- A chain drops from a shot blasting machine's rollers to a gearmotor near the floor. A skirt encloses it at the front and sides; this part must close it toward the machine and from below.
- Datum: outer face of the housing wall y = 0, middle of the drive x = 0, shop floor z = 0.
- The wall's lower edge is at z = 540. Below it the way to the chain is open.
- The skirt's sides stand at x = ±232, its front's outer face at y = 145, its lower edge at z = 172. Its two flanges lie in the plane y = 0 and reach x = ±270.
- The drive sprocket starts at y = 74. With the chain fully taken up, its lowest point is z = 197.
- The gearmotor's shaft enters from the front.
- Stray shot, up to 1.5 mm across, gets into the skirt and must fall out by itself.
- One for each machine, 20 machines a year.

Two sides of the chain's enclosure are missing, the back and the floor, and they meet at a right angle. One strip of 2 mm S235, 530 mm wide, gives both with a single bend. It is laser-cut, folded and painted, and weighs about 4 kg.

The back rises to z = 540 and meets the wall's lower edge, so no opening is left under the wall. It reaches 33 mm past the skirt's sides, where the skirt's flanges lie on it and are welded. It needs no opening for the shaft, which comes from the other side.

The floor's upper face is at z = 168, which leaves a 4 mm gap below the skirt. Shot of 1.5 mm can pass there, but a finger can't get in. The floor is level, though, and shot doesn't run off a plain one by itself: it stays until it has banked up at about 25°, some 70 mm deep at the back. So the floor has 23 drain slots, 4 mm wide, from y = 12 to y = 132, every 20 mm from x = -220 to x = 220; they are too narrow for a finger as well. A little shot still stays on the level strips between them, in ridges up to 4 mm high (8 mm x tan 25°), and up to 7 mm high along the back (14.4 mm x tan 25°, midway between two slots); what falls on these after that runs into the slots. The chain at its lowest still hangs 29 mm above the floor. The floor runs out to y = 145, level with the skirt's front, so the chain can't be reached from below.

The model, in FreeCAD:

```python
"""Inner drive shield. It shuts the skirt under the wall and from below"""

from math import cos, radians

import FreeCAD as App
import Part
from FreeCAD import Vector

GUARD_T = 2
GUARD_TAB = 40
SKIRT_LOW, SKIRT_DRAIN = 172, 4  # stray shot leaves by the gap between a skirt and its floor
INNER_GUARD_DEPTH = 151
DRIVE_SLOT = 450
SILL = 540
SLOT_W, SLOT_PITCH, SLOTS = 4, 20, 23  # drain slots in the floor, too narrow for a finger
SLOT_ENDS = (12, 132)  # from y to y


def drive_shield(back, reach, top, half):
    """The back of a skirt, and its floor."""
    floor = SKIRT_LOW - SKIRT_DRAIN
    t = GUARD_T
    inside = 1.5 * t
    outside = inside + t
    y, z = back + inside, floor + inside  # centre of the bend
    diagonal = cos(radians(45))

    def point(u, v):
        return Vector(-half, u, v)

    def bend(a, r, b):
        return Part.Arc(a, point(y - r * diagonal, z - r * diagonal), b)

    floor_end, floor_bend = point(reach, floor), point(y, floor)
    back_bend, back_end = point(back, z), point(back, top)
    outer_back_end, outer_back_bend = point(back - t, top), point(back - t, z)
    outer_floor_bend, outer_floor_end = point(y, floor - t), point(reach, floor - t)

    profile = Part.Wire([edge.toShape() for edge in (
        Part.LineSegment(floor_end, floor_bend),
        bend(floor_bend, inside, back_bend),
        Part.LineSegment(back_bend, back_end),
        Part.LineSegment(back_end, outer_back_end),
        Part.LineSegment(outer_back_end, outer_back_bend),
        bend(outer_back_bend, outside, outer_floor_bend),
        Part.LineSegment(outer_floor_bend, outer_floor_end),
        Part.LineSegment(outer_floor_end, floor_end),
    )])
    return Part.Face(profile).extrude(Vector(2 * half, 0, 0))


def drain_slots():
    """They let stray shot fall through the level floor."""
    (start, end), under = SLOT_ENDS, SKIRT_LOW - SKIRT_DRAIN - GUARD_T - 1
    first = -SLOT_PITCH * (SLOTS - 1) / 2 - SLOT_W / 2
    return Part.makeCompound([Part.makeBox(SLOT_W, end - start, GUARD_T + 2, Vector(first + k * SLOT_PITCH, start, under))
                              for k in range(SLOTS)])


result = drive_shield(0, INNER_GUARD_DEPTH - 8 + GUARD_T, SILL, DRIVE_SLOT / 2 + GUARD_TAB).cut(drain_slots())
Part.show(result)
```
